A pipette controller's rubber suction bulb is fixed to its handle, airtight and removable by hand, by this part. Heights are from the edge of the handle's upper shoulder, which is 54 mm across and slopes up to 0.4 at the neck: a neck with a right-hand 42 x 2 mm thread rises to 6.5, a plug disc 38.6 mm across lies on it up to 8.0, and the bulb's flange, also 38.6 mm across and 2.3 mm thick, lies on the disc and needs about 15% squeeze. Above the flange the bulb's neck is 36 mm across at its narrowest and widens upward, to about 37 mm at 11.7, and the part has to be passed over the flange before assembly; users squeeze the bulb with up to 50 N, and 50,000 sets are built yearly.

The ring has to pull a rubber flange down evenly and come tight on the rubber, not on the handle. Its clamping face therefore stands 9.95 mm above the shoulder's edge, which leaves 1.95 mm for the 2.3 mm flange, and its lower edge, at 0.7, stops about 0.4 mm short of the sloping shoulder.

The lip opens to about 36.6 mm. That catches the flange by 1 mm a side and clears the neck. Its edge is rounded by 0.5 mm, because the flange is folded through it, and the opening flares upward away from the bulb.

PP is injection moulded with a thread ridge less than 1 mm high. The ring stretches by up to 1.9 mm on 40.6, nearly 5%, and strips off a plain core. Twelve ribs outside, parted at the ring's widest point, give the fingers grip.

The model, in build123d:

```python
"""Locking ring; heights from its lower edge, which lies 0.7 mm above the brief's datum."""

from build123d import *

DRAFT = 0.01
PLAY = 0.1
ROOT_R = 0.4
RIBS, GRIP_W, GRIP_H, GRIP_FLARE = 12, 3.1, 0.6, 0.15  # grip ribs round the ring
THREAD_DEPTH, THREAD_PLAY, FLANK = 0.85, 0.15, 0.58  # flanks of 30 degrees
FEMALE_TURNS = 1.5
CONE_H = 37.5
NOSE_D = 36
SHELL_H = 82
NECK_D = 42
NECK_PITCH = 2
NECK_L = 6.5
NECK_START = 1.7
RING_H, RING_GAP, RING_WIDEST, RING_EDGE_R = 11, 0.7, 3.5, 0.6  # it comes tight on the bulb's flange, short of the shoulder
RING = [(23, 0), (23.4, RING_WIDEST), (22.7, 7.5), (21.1, RING_H)]
RING_BORE, RING_ROOM, RING_LIP_R = 36.4, 39.8, 0.5
FLANGE_T = 2.3
FLANGE_SQUEEZE = 0.35
PLUG_T = 1.5
RING_TURN = 7
RING_AT = CONE_H + SHELL_H + RING_GAP
PLUG_AT = CONE_H + SHELL_H + NECK_L
RING_CLAMP = PLUG_AT + PLUG_T + FLANGE_T - FLANGE_SQUEEZE - RING_AT


def turned(*outline):
    """The solid of revolution about Z of an outline of (r, z), or (r, z, radius) at a rounded corner."""
    with BuildPart() as solid:
        with BuildSketch(Plane.XZ) as section:
            Polygon(*[corner[:2] for corner in outline], align=None)
            for r, z, radius in (corner for corner in outline if len(corner) == 3):
                fillet(section.vertices().sort_by_distance((r, z))[0], radius)
        revolve(axis=Axis.Z)
    return solid.part


def flank(points, inset=0):
    """The solid about Z inside a smooth curve through (r, z)."""
    with BuildPart() as solid:
        with BuildSketch(Plane.XZ):
            with BuildLine():
                side = Spline([(r - inset, z) for r, z in points])
                Polyline(side @ 1, (0, points[-1][1]), (0, points[0][1]), side @ 0)
            make_face()
        revolve(axis=Axis.Z)
    return solid.part


def grip_rib(points, top, end, flare):
    """A raised rib on a flank: square at its top, where it is wider by flare a side, and round about its lower end."""
    half = GRIP_W / 2
    with BuildPart() as rib:
        with BuildSketch(Plane.XZ.offset(NOSE_D / 2)):
            with BuildLine():
                Polyline((-half, end), (-half - flare, top), (half + flare, top), (half, end))
                ThreePointArc((half, end), (0, end - half), (-half, end))
            make_face()
        extrude(amount=10)
        add(flank(points, -GRIP_H), mode=Mode.INTERSECT)
        crest = rib.faces().sort_by(Axis.Y)[0]
        fillet(crest.edges().sort_by(Axis.Z)[:-1], ROOT_R)
    return rib.part


def thread_ridge(d, pitch, start, turns, inside=False):
    """The ridge of a thread of major diameter d, rising from the height start on the +Y side."""
    way = -1 if inside else 1
    crest = d / 2 - (THREAD_DEPTH - THREAD_PLAY) * inside
    half, depth = (pitch / 2 - FLANK * (THREAD_DEPTH - THREAD_PLAY) - THREAD_PLAY) / 2, THREAD_DEPTH + 2 * PLAY
    with BuildPart() as ridge:
        with BuildLine():
            Helix(pitch, pitch * turns, crest, center=(0, 0, start))
        with BuildSketch(Plane.XZ):
            with Locations((crest, start)):
                Polygon((0, -half), (0, half), (-way * depth, half + FLANK * depth), (-way * depth, -half - FLANK * depth), align=None)
        sweep(is_frenet=True)
    return Rot(0, 0, 90) * ridge.part


thread, room, lip = NECK_D / 2 + THREAD_PLAY, RING_ROOM / 2, RING_BORE / 2
with BuildPart() as ring:
    add(flank(RING))
    fillet(ring.edges().filter_by(GeomType.CIRCLE), RING_EDGE_R)
    with PolarLocations(0, RIBS):
        add(grip_rib(RING, RING_H - 0.8, RING_WIDEST, -GRIP_FLARE))
    add(turned((0, 0), (thread + ROOT_R, 0), (thread + 2 * DRAFT * NECK_L, ROOT_R), (thread, NECK_L, ROOT_R), (room, NECK_L), (room - PLAY, RING_CLAMP, ROOT_R),
               (lip - RING_LIP_R, RING_CLAMP, RING_LIP_R), (lip + 1, RING_H), (0, RING_H)), mode=Mode.SUBTRACT)
    add(thread_ridge(NECK_D, NECK_PITCH, NECK_START - RING_GAP + PLAY, FEMALE_TURNS, inside=True), rotation=(0, 0, 180 - RING_TURN))

result = ring.part
```
